Four rubber dampers hang a camera or scanner of up to 2.7 kg under a drone, and this bracket carries them from the airframe. Take the payload's axis and the bracket's lower face as datum; the belly is 8 mm above it. Each damper is 15 mm across with an M4 thread, and its top centre lies 77.5 mm out and 15.5 below, with its axis leaning 40° so that the lower end points inward. Seen from above, the front two stand 40° ahead of the cross axis, the rear two 52° behind it. A hanger bolts down on top with two M3 screws at x ±33, 37 mm ahead, and two stays clamp under the rear dampers' screws. A hard landing pulls with 290 N. We need 1,000 a year, for outdoor use.

Slanted damper seats round a flat middle are natural bends, so I cut the bracket by laser from 3 mm 5052-H32, which folds without cracking, and need no mould.

Four legs, 14 mm wide, bend down by 40° at 58 mm from the axis. The damper holes, 4.5 mm, lie 23 mm down each leg. In the landing each front leg carries about 80 N and each rear one 65 N. At a front leg's bend that gives 80 x 19.5 / 21 = 74 MPa, under two fifths of the yield. The inside radius equals the sheet's 3 mm. Beyond the damper each leg ends in an upturned tab.

Loose nuts would be awkward to hold under the bracket, so for the hanger's screws two 4.2 mm holes take pressed-in M3 nuts. A window of 62 x 60 mm takes about 29 g out of the middle and leaves a rim at least 12 mm wide between the legs.

The part in FreeCAD (millimetres):

```python
"""Mount bracket."""

import FreeCAD as App
import Part
from FreeCAD import Vector

SHEET = 3
LEAST_BEND = 2
M4_CLEAR = 4.5
MOUNT_Y = -132
MOUNT_LEGS, KNEE_R, MOUNT_LEG_W, MOUNT_DROOP, MOUNT_LEG_L, MOUNT_TAB_L, DAMPER_AT = (-40, 52, 128, 220), 58, 14, 40, 33, 11, 23
BRACKET_WINDOW = (62, 60, 3)
HANGER_KNEE_Y = -163
HANGER_FOOT_X = 33
HANGER_FOOT_L = 11
CLINCH_D = 4.2
UP = Vector(0, 0, 1)


def rounded(width, height, corner, at=(0, 0)):
    block = Part.makeBox(width, height, SHEET, Vector(at[0] - width / 2, at[1] - height / 2, 0))
    uprights = [e for e in block.Edges if abs(e.CenterOfMass.z - SHEET / 2) < 0.01]
    return block.makeFillet(corner, uprights)


def pierced(plate, *holes):
    """The plate less round holes (x, y, diameter)."""
    for x, y, d in holes:
        plate = plate.cut(Part.makeCylinder(d / 2, SHEET + 2, Vector(x, y, -1)))
    return plate


def bend_radius(thickness):
    return max(LEAST_BEND, thickness)


def bend_axis(angle, thickness):
    """How far above the sheet's underside a bend's axis lies."""
    return thickness + bend_radius(thickness) if angle > 0 else -bend_radius(thickness)


def after_bend(angle):
    """Where the flat after a bend begins."""
    return App.Placement(Vector(), App.Rotation(Vector(0, 1, 0), -angle), Vector(0, 0, bend_axis(angle, SHEET)))


def bend(angle, width):
    y0, y1 = -width / 2, width / 2
    edge = Part.Face(Part.makePolygon([Vector(0, y0, 0), Vector(0, y1, 0), Vector(0, y1, SHEET),
                                       Vector(0, y0, SHEET), Vector(0, y0, 0)]))
    return edge.revolve(Vector(0, 0, bend_axis(angle, SHEET)), Vector(0, -angle, 0), abs(angle))


def strip(length, width, corner=0):
    """A flat that starts at x = 0, with its far corners rounded."""
    flat = Part.makeBox(length, width, SHEET, Vector(0, -width / 2, 0))
    if corner:
        far = [e for e in flat.Edges
               if e.CenterOfMass.x > length - 0.01 and abs(e.CenterOfMass.y) > width / 2 - 0.01]
        flat = flat.makeFillet(corner, far)
    return flat


def placed(shape, place):
    return shape.transformed(place.toMatrix())


HANGER_FEET = [(x, HANGER_KNEE_Y - HANGER_FOOT_L / 2 - 0.5) for x in (-HANGER_FOOT_X, HANGER_FOOT_X)]


def knee(angle, radius):
    turn = App.Placement(Vector(), App.Rotation(UP, angle))
    return turn * App.Placement(Vector(radius, 0, 0), App.Rotation())


def bracket_base():
    corners = [knee(a, KNEE_R).multVec(Vector(0, y, 0)) for a in MOUNT_LEGS for y in (-MOUNT_LEG_W / 2, MOUNT_LEG_W / 2)]
    base = Part.Face(Part.makePolygon(corners + corners[:1])).extrude(UP * SHEET)
    base = pierced(base, *((x, y - MOUNT_Y, CLINCH_D) for x, y in HANGER_FEET))
    return base.cut(rounded(*BRACKET_WINDOW[:2], 14, (0, BRACKET_WINDOW[2])))


def bracket_leg():
    """A leg that droops from x = 0, with a tab bent up at its end."""
    leg_place = after_bend(-MOUNT_DROOP)
    leg_end = leg_place * App.Placement(Vector(MOUNT_LEG_L, 0, 0), App.Rotation())
    flat = pierced(strip(MOUNT_LEG_L, MOUNT_LEG_W), (DAMPER_AT, 0, M4_CLEAR))
    tab = strip(MOUNT_TAB_L, MOUNT_LEG_W, 4)
    return bend(-MOUNT_DROOP, MOUNT_LEG_W).multiFuse([
        placed(flat, leg_place),
        placed(bend(90, MOUNT_LEG_W), leg_end),
        placed(tab, leg_end * after_bend(90)),
    ])


leg = bracket_leg()
result = bracket_base().multiFuse([placed(leg, knee(a, KNEE_R)) for a in MOUNT_LEGS]).removeSplitter()
Part.show(result)
```
